- End stop of a swinging arm, one for each direction, 600 a year.
- Datum: swing axis, with the arm's centreline as 0°.
- It lies in a pocket 20 mm deep that reaches out to 80 mm radius, closed below by a steel plate, which leaves the lug's path open.
- One side rests on a steel face. Its line leaves the centreline at 38 mm, at 30° to it; the steel itself starts at 42 mm radius.
- From the other side comes a steel lug, 16 mm wide, reaching 63 mm radius. At first touch its middle stands at 42°, its near flank parallel to this middle and 8 mm nearer the centreline.
- The lug stands out from a round boss of 40 mm radius, with a fillet of 4.5 mm on each side of its root.
- Worst case: 150 J, with 17° of free path for the lug. It may be replaced after that.
- Oil mist.

150 J in a space of this size calls for a solid elastomer. I use cast urethane rubber of 60 Shore D, cut from a 20 mm slab. With 600 small flat pieces a year no mould is needed.

The pad fills the wedge between steel face and arriving lug, from 44.5 to 79.7 mm radius, with 0.3 mm of play at the steel face. The whole of that side is backed. It holds about 13.5 cm³, so it takes some 11 J per cm³.

Rubber hardly changes its volume, and the pocket shuts most of it in. A 14 mm hole through the pad gives it room to swell into, besides the 4.5 mm between pad and boss. The estimate is a stop within 16°, at 32 kN; this is still to be tested. Outline and hole go straight through, so the same pad, turned over, fits the other direction.

The model, in OpenSCAD:

```openscad
// Swing buffer.

$fn = 96;

SWING = 135;  // each way
SWING_SPARE = 3;  // and on from there to the buffer
SHEET = 1.5;
COVER_W = 140;
HEAD_FLOOR = 20;
PEDESTAL_D = 80;
LUG_W = 16;
LUG_ROOT = 4.5;
ANVIL_APEX = 38;
ANVIL_ANGLE = 30;
PAD_R = 79.7;
PAD_CORNER = 6.5;
PAD_INNER_CORNER = 1.5;
PAD_PLAY = 0.3;
PAD_HOLE = [14, 68.5, 26];  // diameter, distance from the axis, angle
INNER_W = COVER_W - 2 * SHEET;
STOP_ANGLE = 180 - SWING - SWING_SPARE;
FINE = 360;  // facets of the large arcs
eps = 0.01;

module round_corners(r) {
    offset(r = r) offset(delta = -r) children();
}

// What lies ahead of apex, within this angle of the arm's line.
module wedge(apex, angle) {
    v = INNER_W * tan(angle);
    polygon([[apex, 0], [apex + INNER_W, -v], [apex + INNER_W, v]]);
}

// The wedge between the places of the lug's leading flanks, when it stands this far from the arm's line on either side.
module lug_flanks(angle) {
    wedge(LUG_W / 2 / sin(angle), angle);
}

module anvil(play = 0) {
    wedge(ANVIL_APEX - play / sin(ANVIL_ANGLE), ANVIL_ANGLE);
}

// What lies between the anvil and the lug's arriving flank, from the inner radius out.
module pad_room(inner) {
    difference() {
        round_corners(PAD_CORNER)
            difference() {
                intersection() {
                    circle(PAD_R, $fn = FINE);
                    lug_flanks(STOP_ANGLE);
                    square(2 * PAD_R);
                }
                anvil(PAD_PLAY);
            }
        circle(inner, $fn = FINE);
    }
}

module pad_relief() {
    rotate(PAD_HOLE[2])
        translate([PAD_HOLE[1], 0, -eps])
            cylinder(d = PAD_HOLE[0], h = HEAD_FLOOR + 2 * eps);
}

difference() {
    linear_extrude(HEAD_FLOOR)
        round_corners(PAD_INNER_CORNER)
            pad_room(PEDESTAL_D / 2 + LUG_ROOT);
    pad_relief();
}
```
